Design the strap that closes an exoskeleton's shin cuff on the side toward the other leg.

Follow the outside of the cuff's shell, with zero at the middle of its rear. The shell is 182 mm from front to rear and 140 mm across, with corners of 64 mm radius. The rear part of the shell ends at 46 mm and has two rivet holes, at 19 and 33 mm. The front part begins at 222 mm. Near the front the strap has to lie 8.4 mm outside the shell, level with a hoop and its rivets.

A lacing dial, 32 mm across, sits at 301 mm. Its lace loops round a hook with a 26 × 24 mm flange, sewn to the strap's free end, and draws it in by up to 45 mm with about 100 N. The two must never meet. Two per machine, 100 a year.

Start from the dial. Its near edge is at 285 mm; take off 45 mm of lacing and 10 mm to spare, and the free end belongs at 230 mm. That also laps the front part of the shell by 8 mm before the lace is drawn in.

The other end starts at 9 mm, which puts both rivets 10 and 24 mm into the strap. With 14 mm between them, there is room for a 12 mm washer under each head, so the heads don't pull through the cloth.

Allowing for the step over the hoop, the flat length is about 232 mm. Webbing 25 mm wide and 2 mm thick takes the hook's 24 mm flange. At a rivet 21 mm of width remain, and 100 N is little for that.

It is cut by laser, which seals the edges against fraying. The 4 mm rivet holes fit snugly on the shanks.

The part in build123d (millimetres):

```python
"""Shin cuff strap, bent as it is worn.

X runs backward and Y toward the other leg, from between the screws that hold the cuff on the leg's far side.
The middle of the shell's rear, the brief's zero, is at X 102, Y 76.
"""

import cmath
from collections import namedtuple
from functools import cache
from math import tan
from build123d import *

RIVET_HOLE = 4.2
CLOTH_HOLE = 4
DIAL_D = 32
TAKE_UP = 45
SHELL_T = 3
WEB_T = 2
WEB_W = 25
Cuff = namedtuple("Cuff", "front rear width height wrap dial pad tuck hoop")
CUFFS = {"Thigh": Cuff(152, 130, 178, 70, 70, 92, 38, 28, 35), "Knee": Cuff(114, 104, 156, 58, 110, 74, 34, 0, 29),
         "Shin": Cuff(80, 102, 140, 54, 46, 34, 42, 0, 27)}
HOOP_T = 6
LINER_T = 5
GUARD = (110, 168)
HOOP_BOSS, HOOP_RIVETS = (47, 40), (3, 25)  # width and half length of the hoop's widest part; its rivets' distances from the middle of the shell's front and rear
CUFF_R = 64
CUFF_T = 2
TUCK_RUN = 104
DIAL_SEAT = (30, 52.5, 2)
SEAT_RIVETS, RIVET_HEAD = (-20, 20), 2.4  # a dial's seat bridges the hoop and is riveted to the shell above and below it
CUFF_ACCESS = 35
Leg = namedtuple("Leg", "start heading length bend")  # a straight or an arc; points are complex numbers, bend is 1 / radius
Strip = namedtuple("Strip", "track offset thickness width corner holes", defaults=(0, ()))  # offset and thickness count to the left of the track; holes are (distance, height, diameter)


def track(corners, closed=False):
    """Straights and arcs through corners (x, y, radius)."""
    points, arcs = [complex(x, y) for x, y, _ in corners], []
    for i, (p, (_, _, r)) in enumerate(zip(points, corners)):
        if not r:
            arcs.append((p, p, None))
            continue
        come, go = p - points[i - 1], points[(i + 1) % len(points)] - p
        come, go = come / abs(come), go / abs(go)
        turn = cmath.phase(go / come)
        reach = r * tan(abs(turn) / 2)
        arcs.append((p - come * reach, p + go * reach, Leg(p - come * reach, come, r * abs(turn), turn / abs(turn) / r)))
    legs = []
    for i, (_, end, arc) in enumerate(arcs):
        legs += [arc] if arc else []
        run = arcs[(i + 1) % len(arcs)][0] - end
        if abs(run) > 1e-6 and (closed or i + 1 < len(arcs)):
            legs.append(Leg(end, run / abs(run), abs(run), 0))
    return legs


def on_leg(leg, s, offset=0):
    """The point s along a leg and offset to its left, and the heading there."""
    turn = cmath.exp(1j * leg.bend * s)
    run = (turn - 1) / (1j * leg.bend) if leg.bend else s
    return leg.start + leg.heading * (run + 1j * offset * turn), leg.heading * turn


def stretch(legs, start, end):
    """The part of a track between two distances along it."""
    out = []
    for leg in legs:
        a, b = max(start, 0), min(end, leg.length)
        if b - a > 1e-6:
            out.append(Leg(*on_leg(leg, a), b - a, leg.bend))
        start, end = start - leg.length, end - leg.length
    return out


def length_of(legs):
    return sum(leg.length for leg in legs)


def beside(legs, s, offset=0):
    """A plane on a track, facing to its right."""
    p, u = on_leg(stretch(legs, s, s + 1)[0], 0, offset)
    return Plane((p.real, p.imag, 0), x_dir=(u.real, u.imag, 0), z_dir=(u.imag, -u.real, 0))


def leg_edge(leg, offset=0):
    a, m, b = ((p.real, p.imag) for p, _ in (on_leg(leg, f * leg.length, offset) for f in (0, 0.5, 1)))
    return Edge.make_three_point_arc(a, m, b) if leg.bend else Edge.make_line(a, b)


def frame(x0, x1, y0, y1, r=0):
    return [(x0, y0, r), (x1, y0, r), (x1, y1, r), (x0, y1, r)]


def disc(d, x=0, y=0):
    return Face(Wire.make_circle(d / 2, Plane((x, y, 0))))


def slab(face, low, high, mode=Mode.ADD, plane=Plane.XY):
    extrude(plane.offset(low) * face, amount=high - low, dir=plane.z_dir, mode=mode)


def posts(points, d, low, high, plane=Plane.XY, mode=Mode.ADD):
    extrude([plane.offset(low) * disc(d, *p) for p in points], amount=high - low, dir=plane.z_dir, mode=mode)


def holes(points, d, low, high, plane=Plane.XY):
    posts(points, d, low, high, plane, Mode.SUBTRACT)


def riveted(*distances, rows=(0,), d=RIVET_HOLE):
    return [(s, z, d) for s in distances for z in rows]


def cuff_corners(name):
    c = CUFFS[name]
    front, rear = ([(x, HOOP_T, CUFF_R)] * bool(c.tuck) for x in (TUCK_RUN - c.front, c.rear - TUCK_RUN))
    first, *others = frame(-c.front, c.rear, HOOP_T + c.tuck, HOOP_T + c.width, CUFF_R)
    return [*rear, *others, first, *front]


@cache
def cuff_track(name):
    """Twice round the shell's outside from the screws, and the distances to the front, the screws again and the rear."""
    lap = track([(0, HOOP_T, 0), *cuff_corners(name), (0, HOOP_T, 0)])
    rear, front = (length_of(lap[:k]) + leg.length / 2 for k, leg in enumerate(lap) if not leg.bend and abs(leg.heading.real) < 1e-6)
    once = length_of(lap)
    return lap[:-1] + [lap[-1]._replace(length=lap[-1].length + lap[0].length)] + lap[1:], front, once, once + rear


def cuff_strap_track(name):
    """From the shell's rear end round the inner side to the front, where it rides over the hoop and its rivet."""
    c, (legs, front, screw, rear), lift = CUFFS[name], cuff_track(name), HOOP_T + RIVET_HEAD
    run = stretch(legs, rear + c.wrap - 37, screw + front + min(c.dial - DIAL_D / 2 - 10 - TAKE_UP, HOOP_RIVETS[0] + 10))
    k = next(k for k, leg in enumerate(run) if not leg.bend and leg.heading.real < -0.99)
    return run[:k] + [run[k]._replace(length=run[k].length + lift)] + [leg._replace(start=leg.start - lift) for leg in run[k + 1:]]


def cuff_strips(name):
    c, (legs, front, screw, rear) = CUFFS[name], cuff_track(name)
    end, guard, dial, seat = rear + c.wrap, GUARD[0] / 2, front + c.dial, DIAL_SEAT[0] / 2
    past = stretch(legs, rear, rear + CUFF_R)[0].length  # the hoop runs on past the middle of the shell's front and rear to the end of the straight
    access, hoop_rivets = [(screw, 0, CUFF_ACCESS)], riveted(front + HOOP_RIVETS[0], *(rear - s for s in HOOP_RIVETS[::-1]))

    def strip(first, last, offset, thickness, width, corner=0, punched=()):
        return Strip(stretch(legs, first, last), offset, thickness, width, corner, [(s - first, z, d) for s, z, d in punched])

    return {"shell": strip(front - 45, end, 0, CUFF_T, c.height, 14, access),
            "hoop": strip(front - past, rear + past, -HOOP_T, HOOP_T, HOOP_BOSS[0] + 2, 0, hoop_rivets),
            "seat": strip(dial - seat, dial + seat, -HOOP_T - DIAL_SEAT[2], HOOP_T + DIAL_SEAT[2], DIAL_SEAT[1], 0, riveted(dial, rows=SEAT_RIVETS)),
            "liner": strip(front + guard + 3 if name == "Shin" else front - 40, end - 5, CUFF_T, LINER_T, c.height - 4, 8, access),
            "strap": Strip(cuff_strap_track(name), -WEB_T, WEB_T, WEB_W, 0, riveted(10, 24, d=CLOTH_HOLE)),
            "guard": strip(front - guard, front + guard, CUFF_T, SHELL_T, GUARD[1]),
            "pad": strip(front - guard + 10, front + guard - 10, CUFF_T + SHELL_T, LINER_T, GUARD[1] - 40, 10)}


strip = cuff_strips("Shin")["strap"]

sides = (strip.offset, strip.offset + strip.thickness)
rims = [leg_edge(leg, offset) for offset in sides for leg in strip.track]
ends = [[on_leg(leg, s, offset)[0] for offset in sides] for leg, s in ((strip.track[0], 0), (strip.track[-1], strip.track[-1].length))]
section = Face(Wire.combine(rims + [Edge.make_line((a.real, a.imag), (b.real, b.imag)) for a, b in ends])[0])
with BuildPart() as wall:
    slab(section, -strip.width / 2, strip.width / 2)
    if strip.corner:
        fillet([e for e in wall.edges() for a, b in ends if abs(complex(e.center().X, e.center().Y) - (a + b) / 2) < 1e-3], strip.corner)
    for s, z, d in strip.holes:
        holes([(0, z)], d, -strip.thickness - 1, 1, beside(strip.track, s, strip.offset))

result = wall.part
```
